The table of a CNC router needs a pan under it that keeps chips and drips off the guide rails along both sides. Datum: frame centreline, rear end, frame top; x across, y forward, z up.

- Support: frame 1,220 x 1,520, with four strips at x = ±170 and ±510. Each strip has M5 threads at y = 185 to 1,445, every 90.
- Above: table planks covering x = ±575, y = 140 to 1,490, screwed through the pan into those threads, carrying 100 kg.
- End covers: M5 threads at x = ±180 and ±535, y = 15 and 1,505.
- Rails: out to x = ±632.5, below z = -23.
- Uprights pass at x = ±645; their pins reach in to ±635, up to z = -5.
- Tool access from above: screws within x = ±65, y = 1,300 to 1,495, and two M8 at x = ±37, y = 30.
- 300 a year.

One folded sheet has no seam to leak, so the pan is 2 mm DC01, laser cut, folded and powder coated. The blank is under 1,350 mm wide and comes out of a 1,500 mm sheet.

The floor is 1,200 wide, which leaves a 25 mm gutter on each side of the planks. The walls rise to z = 27. There the sheet turns outward to x = ±637 and down 15 mm as a drip lip. The lip stops 8 mm from the passing uprights and 17 mm above their pins. It stands 4.5 mm past the rail, so water that runs off its edge falls clear. A lip at x = ±630 would leave the rail's outer 2.5 mm uncovered, and would drip onto it.

The floor lies flat between planks and strips, so the work's weight only squeezes it. Its screw holes are 6.6 mm for M5, so 68 of them still line up with a welded frame.

A 160 x 220 hatch at the front, with the planks and the end cover as its only lid, and two 18 mm holes at the rear let tools through.

CAD program (build123d, mm):

```python
"""Deck. The pan under the table, with a lip that reaches out past each rail."""

import math
from types import SimpleNamespace as Sizes
from build123d import *

X, Y, Z = Vector(1, 0, 0), Vector(0, 1, 0), Vector(0, 0, 1)
BOTH = (-1, 1)
CLEAR = {3: 3.4, 4: 4.5, 5: 5.5, 6: 6.6, 8: 9}
SHEET = 2
SEAM_GAP = 0.1  # each side of a welded corner
NEMA_34 = Sizes(name="stepper motor 86 x 80 with plug, NEMA 34, 4.5 N m, 4.2 A", side=86, length=80, pitch=69.6, hole=6.5,
                pilot=73, pilot_h=2, shaft=14, shaft_l=37, flat=11, cut=5, cut_l=25, front=9, rear=20, corner=6, head=7,
                wire=2, rotor=56, m=6, screw_l=20, grams=(375, 1277, 648))
Y_DRIVE = Sizes(d=25, lead=10, thread=1366, journal=20, journal_l=53, lock_thread=15, end=17, end_l=25, tail_l=16,
                groove=19, clip_t=1.2, nut=40, nut_l=85, flange=62, flange_t=12, flats=48, pcd=51, nut_m=6, nut_screw=25,
                fixed=("7004", 20, 42, 12), floating=("6004", 20, 42, 12), shim=30, spacer=(26, 15), lock=(32, 11), coupling=(40, 50), pinch=(5, 16),
                motor=NEMA_34, gap=3, leads=90, centre=42, top=43, width=90, wall=12, window=48, ledge=28, bolt_m=8,
                bolt_l=40, bolts=(-44, -88), cap=60, cap_pitch=46, cap_m=5, cap_l=14, housing=(90, 70, 26, 26), kn=29, grams=(5100, 572),
                port_angle=202.5, port_r=None)
HOUSING_EDGE = 8
FRAME_L = 1520
FRAME_TOP = 608
TUBE = 60
END_BEAM_H = 40
MID_Z = 398
MID_TOP = MID_Z + TUBE / 2
BEARER_XS = (-510, -170, 170, 510)
DRIVER_HOLE = 18
PAD_T = 14
PAD_Z = MID_TOP + END_BEAM_H + PAD_T
TAIL_Y = TUBE / 2
DECK_X, DECK_LIP_X, DECK_WALL, DECK_LIP = 600, 637, 27, 15  # the lips drip outside the rails, which reach 632.5
HATCH, HATCH_Y = (160, 220), 1395  # under the three front planks, over the screws of the Y bracket, nut housing and switch
COVER_SCREWS, COVER_SCREW_Y = (-535, -180, 180, 535), 15
PLANK_W = 90
PLANKS = 15
FIRST_SLOT_Y = 185
SLOT_YS = [FIRST_SLOT_Y + PLANK_W * k for k in range(PLANKS)]
GANTRY_Y, BEAM_Z = 388, 859
TIE_Z = -391
TIE_V = 10  # the gantry's cross tie, forward of the middle of the uprights


def on(point, normal=Z, along=None):
    """A place at a point, with its z along the normal."""
    return Location(Plane(point, x_dir=along or (Y if abs(normal.X) > 0.9 else X), z_dir=normal))


def rod(d, z0, z1, mode=Mode.ADD, at=(Location(),)):
    with Locations(*[place * Pos(0, 0, (z0 + z1) / 2) for place in at]):
        Cylinder(d / 2, abs(z1 - z0), mode=mode)


def prism(shape, z0, z1, mode=Mode.ADD, at=(Location(),)):
    for place in at:
        extrude(place * Pos(0, 0, z0) * shape, amount=z1 - z0, dir=Plane(place).z_dir, mode=mode)


def window(width, height, radius):
    with BuildSketch() as sketch:
        RectangleRounded(width, height, radius)
    return sketch.sketch


def drilled(places, d, depth):
    rod(d, -depth, 0, Mode.SUBTRACT, places)


def facet(out, *points):
    """One flat face of a sheet's show side, which looks roughly toward out."""
    points = [Vector(p) for p in points]
    normal = sum((a.cross(b) for a, b in zip(points, points[1:] + points[:1])), Vector()).normalized()
    if normal.dot(out) < 0:
        points, normal = points[::-1], -normal
    return Sizes(normal=normal, sides=list(zip(points, points[1:] + points[:1])))


def across_y(out, y0, y1, a, b):
    """A rectangular facet between two (x, z) points, from y0 to y1."""
    return facet(out, (a[0], y0, a[1]), (a[0], y1, a[1]), (b[0], y1, b[1]), (b[0], y0, b[1]))


def shared(side, other):
    """The stretch of a side along which another side runs, or None."""
    way = (side[1] - side[0]).normalized()
    ends = sorted((p - side[0]).dot(way) for p in other)
    low, high = max(ends[0], 0), min(ends[1], (side[1] - side[0]).length)
    return (side[0] + way * low, side[0] + way * high) if high - low > 0.5 else None


def neighbour(skin, name, side):
    """The facet that meets this side, and the number of its own side there."""
    way = (side[1] - side[0]).normalized()
    for other, face in skin.items():
        for k, edge in enumerate(face.sides):
            if other != name and all((p - side[0]).cross(way).length < 0.01 for p in edge) and shared(side, edge):
                return other, k
    return None, None


def fold(skin, t, names=None, radius=None):
    """Adds a sheet behind the named facets of a skin. Each facet is a flange, bent at this radius, or t, from the
    first one before it that it meets; where facets meet otherwise, they stand corner to corner for welding."""
    names, radius = names or list(skin), radius or t
    meets = {n: [neighbour(skin, n, side) for side in skin[n].sides] for n in names}
    parent = {n: next(p for p in names[:i] if p in [m for m, _ in meets[n]]) for i, n in enumerate(names) if i}
    flats, solids = {}, []
    for name in names:
        normal, lines = skin[name].normal, []
        for (a, b), (other, _) in zip(skin[name].sides, meets[name]):
            way, back = (b - a).normalized(), 0
            if other:
                reach = t * math.tan(math.radians(normal.get_angle(skin[other].normal)) / 2)
                convex = normal.cross(skin[other].normal).dot(way) > 0
                bent = parent.get(name) == other or parent.get(other) == name
                back = reach * convex + (reach * radius / t if bent else SEAM_GAP)
            lines.append((a + normal.cross(way) * back, way))
        points = [p + u * ((q - p).cross(v).dot(normal) / u.cross(v).dot(normal)) for (p, u), (q, v) in zip(lines[-1:] + lines, lines)]
        flats[name] = list(zip(points, points[1:] + points[:1]))
        solids.append(Solid.extrude(Face(Wire.make_polygon(points)), -normal * t))
    for name, base in parent.items():
        k, j = next((k, j) for k, (other, j) in enumerate(meets[name]) if other == base)
        (a, b), normal = shared(flats[base][j], flats[name][k]), skin[base].normal
        turn = normal.cross(skin[name].normal)
        centre = a - normal * (radius + t) if turn.dot(b - a) > 0 else a + normal * radius
        edge = Face(Wire.make_polygon([a, b, b - normal * t, a - normal * t]))
        solids.append(Solid.revolve(edge, normal.get_angle(skin[name].normal), Axis(centre, turn)))
    add(solids[0].fuse(*solids[1:], tol=1e-4) if parent else solids[0])


def motor_face(drive):
    return -(drive.journal_l + drive.end_l + drive.gap + drive.motor.shaft_l)


def tail_bolts(rise=0):
    return [on((s * (Y_DRIVE.width / 2 - HOUSING_EDGE), rise - Y_DRIVE.centre, 0), Y) for s in BOTH]


def raised(places, rise):
    return [place * Pos(0, 0, rise) for place in places]


GANTRY = Pos(0, GANTRY_Y, BEAM_Z)
TIE_AT = GANTRY * Pos(0, TIE_V, TIE_Z)
Y_DRIVE.at = on((0, FRAME_L + motor_face(Y_DRIVE), PAD_Z + Y_DRIVE.centre), -Y, X)
Y_DRIVE.nut_at = Y_DRIVE.at * Pos(0, 0, Y_DRIVE.at.position.Y - TIE_AT.position.Y - Y_DRIVE.housing[1] / 2)
PLANK_HOLES = [Pos(x, y, FRAME_TOP) for y in SLOT_YS for x in BEARER_XS]
END_COVER_HOLES = [Pos(x, y, FRAME_TOP) for y in (COVER_SCREW_Y, FRAME_L - COVER_SCREW_Y) for x in COVER_SCREWS]

skin = {"floor": across_y(Z, 0, FRAME_L, (-DECK_X, SHEET), (DECK_X, SHEET))}
for s in BOTH:
    skin["wall", s] = across_y(X * -s, 0, FRAME_L, (s * DECK_X, SHEET), (s * DECK_X, DECK_WALL))
    skin["top", s] = across_y(Z, 0, FRAME_L, (s * DECK_X, DECK_WALL), (s * DECK_LIP_X, DECK_WALL))
    skin["lip", s] = across_y(X * s, 0, FRAME_L, (s * DECK_LIP_X, DECK_WALL), (s * DECK_LIP_X, DECK_WALL - DECK_LIP))
with BuildPart() as deck:
    fold(skin, SHEET)
    drilled(raised(PLANK_HOLES + END_COVER_HOLES, SHEET - FRAME_TOP), CLEAR[6], SHEET)
    prism(window(*HATCH, 10), 0, SHEET, Mode.SUBTRACT, [Pos(0, HATCH_Y, 0)])
    drilled([Pos(bolt.position.X, TAIL_Y, SHEET) for bolt in tail_bolts()], DRIVER_HOLE, SHEET)  # under the rear cover's lap

result = deck.part
```
